Design the piece that anchors the fixed end of a drum's snare cord. Datum: the floor of a channel on the drum's side, and the M5 screw in it.

The channel is 16.4 mm wide and 18 long, centred on the screw, whose collar is 8.5 mm. The player must be able to take the piece off by only slackening that screw, with the cord clamped but slack.

Two strands of 1.4 mm cord, 18 mm apart, are clamped 25 mm toward the head and 7.5 out from the floor. They leave inward and toward the head, 0.8 to 0.6, pulling 60 N, or 130 at worst. A plate 13 mm wide presses on them with two M5 screws 32 mm apart, turned by a key from outside. A hoop stands 3.4 mm inward of the floor, from 22 mm above the screw. It's visible, and 3,000 are needed a year.

A leg for the channel and a block for the clamp, in one piece: a zinc die casting, tapped and chromed.

The leg is 16 mm wide and 4 thick. Its keyhole has a 5.3 mm slot whose lower end hangs on the screw, so the cord's pull keeps it there. With the screw slackened, pushing the piece back 6.5 mm brings a 9 mm hole under the collar, and it lifts off.

The clamp face is tilted 30 degrees, close to the cord's own line, which also turns the screws outward to the key. Two shallow grooves locate the strands. The block is 14.5 mm deep and stays 2.6 mm clear of the hoop.

The leg is weakest beside the 9 mm hole, where 7 mm of width is left. At 130 N the bending there is about 2,350 N mm, or 125 MPa if the channel's floor gives no support. At the usual 60 N it is under 60.

The part in FreeCAD (millimetres):

```python
"""Carrier. Origin in the middle of the clamp face, y inward, z toward the head: the channel's floor is at y = 7.5, its screw at z = -25."""

import FreeCAD as App
import Part
from FreeCAD import Vector
from math import cos, radians, sin, tan

DRAFT = 1
BOLT_D = 5
HOLDER_H = 8
CLAMP_TILT = 30
CLAMP_SPAN = 32
ANVIL_W = 14.5
CORD_SPAN = 18
CORD_GROOVE = 0.6
BUTT_Z = 37
BUTT_CLAMP_R = 201
BUTT_CLAMP_Z = 62
BUTT_R = 193.5
BUTT_H = 18
LEG_W = 16
LEG_T = 4
LEG_DRAFT = 0.5
KEYHOLE_D = 9
KEYHOLE_L = 6.5

X_AXIS = Vector(1, 0, 0)


def slot_wire(span, d, z):
    x, r = span / 2, d / 2
    p1, p2 = Vector(-x, -r, z), Vector(x, -r, z)
    p3, p4 = Vector(x, r, z), Vector(-x, r, z)
    return Part.Wire([
        Part.LineSegment(p1, p2).toShape(),
        Part.Arc(p2, Vector(x + r, 0, z), p3).toShape(),
        Part.LineSegment(p3, p4).toShape(),
        Part.Arc(p4, Vector(-x - r, 0, z), p1).toShape(),
    ])


def drafted_slot(span, d, height, draft):
    """Slot along x from z = 0 to the height, narrowing with a positive draft; span is between the end centres."""
    end_d = d - 2 * abs(height) * tan(radians(draft))
    return Part.makeLoft([slot_wire(span, d, 0), slot_wire(span, end_d, height)], True, True)


def cord_grooves():  # the plate squashes the cord to fill them
    top = 3 / 2
    bottom = top - 2 * CORD_GROOVE / tan(radians(55))
    grooves = []
    for x in (-CORD_SPAN / 2, CORD_SPAN / 2):
        profile = Part.makePolygon([
            Vector(x - top, -11, CORD_GROOVE),
            Vector(x + top, -11, CORD_GROOVE),
            Vector(x + bottom, -11, -CORD_GROOVE),
            Vector(x - bottom, -11, -CORD_GROOVE),
            Vector(x - top, -11, CORD_GROOVE),
        ])
        groove = Part.Face(profile).extrude(Vector(0, 22, 0))
        grooves.append(groove.rotated(Vector(0, 0, 0), X_AXIS, CLAMP_TILT))
    return grooves


def anvil():
    slope = tan(radians(CLAMP_TILT))
    rise = 30 * slope
    side = Part.Face(Part.makePolygon([
        Vector(-30, -30, -rise),
        Vector(-30, 30, rise),
        Vector(-30, 30, rise - HOLDER_H),
        Vector(-30, -30, -rise - HOLDER_H),
        Vector(-30, -30, -rise),
    ])).extrude(Vector(60, 0, 0))
    body = drafted_slot(CLAMP_SPAN, ANVIL_W, -25, DRAFT)
    body.translate(Vector(0, 1, 8))
    body = body.common(side)
    bottom_edges = [
        e for e in body.Edges
        if all(abs(v.Z - v.Y * slope + HOLDER_H) < 1e-4 for v in e.Vertexes)
    ]
    return body.makeFillet(1.2, bottom_edges).cut(cord_grooves())


def clamp_holes():
    return [
        Part.makeCylinder(BOLT_D / 2, 12, Vector(side * CLAMP_SPAN / 2, 0, -11))
        .rotated(Vector(0, 0, 0), X_AXIS, CLAMP_TILT)
        for side in (-1, 1)
    ]


LEG_Y, LEG_SCREW = BUTT_CLAMP_R - BUTT_R, BUTT_Z - BUTT_CLAMP_Z


def keyhole():
    """The cords hold the leg's slot on the screw; slackened and pushed back, it lifts off over the screw's collar."""
    head = Part.makeCone(KEYHOLE_D / 2, KEYHOLE_D / 2 + 20 * tan(radians(2)), 20)
    slot = drafted_slot(KEYHOLE_L, BOLT_D + 0.3, 20, -2)
    slot.translate(Vector(-KEYHOLE_L / 2, 0, 0))
    hole = head.fuse(slot)
    # slot along z, opening toward +y
    hole.Placement = App.Placement(
        Vector(0, LEG_Y - LEG_T - 0.5, LEG_SCREW + KEYHOLE_L),
        App.Rotation(Vector(0, 0, 1), Vector(1, 0, 0), Vector(0, 1, 0)),
    )
    return hole


def leg_outline(z):
    r = 1 + (z - LEG_SCREW) * tan(radians(LEG_DRAFT))
    x, y = LEG_W / 2 - 1, LEG_T / 2 - 1
    corners = []
    for cx, cy, start in ((x, y, 0), (-x, y, 90), (-x, -y, 180), (x, -y, 270)):
        centre = Vector(cx, LEG_Y - LEG_T / 2 + cy, z)
        corners.append([
            centre + Vector(r * cos(radians(a)), r * sin(radians(a)), 0)
            for a in (start, start + 45, start + 90)
        ])
    edges = []
    for i, corner in enumerate(corners):
        edges.append(Part.Arc(*corner).toShape())
        edges.append(Part.LineSegment(corner[2], corners[(i + 1) % 4][0]).toShape())
    return Part.Wire(edges)


def carrier_casting():
    leg = Part.makeLoft([leg_outline(LEG_SCREW - BUTT_H / 2), leg_outline(0)], True, True)
    return anvil().fuse(leg).cut(keyhole())


result = carrier_casting().cut(clamp_holes()).removeSplitter()
Part.show(result)
```
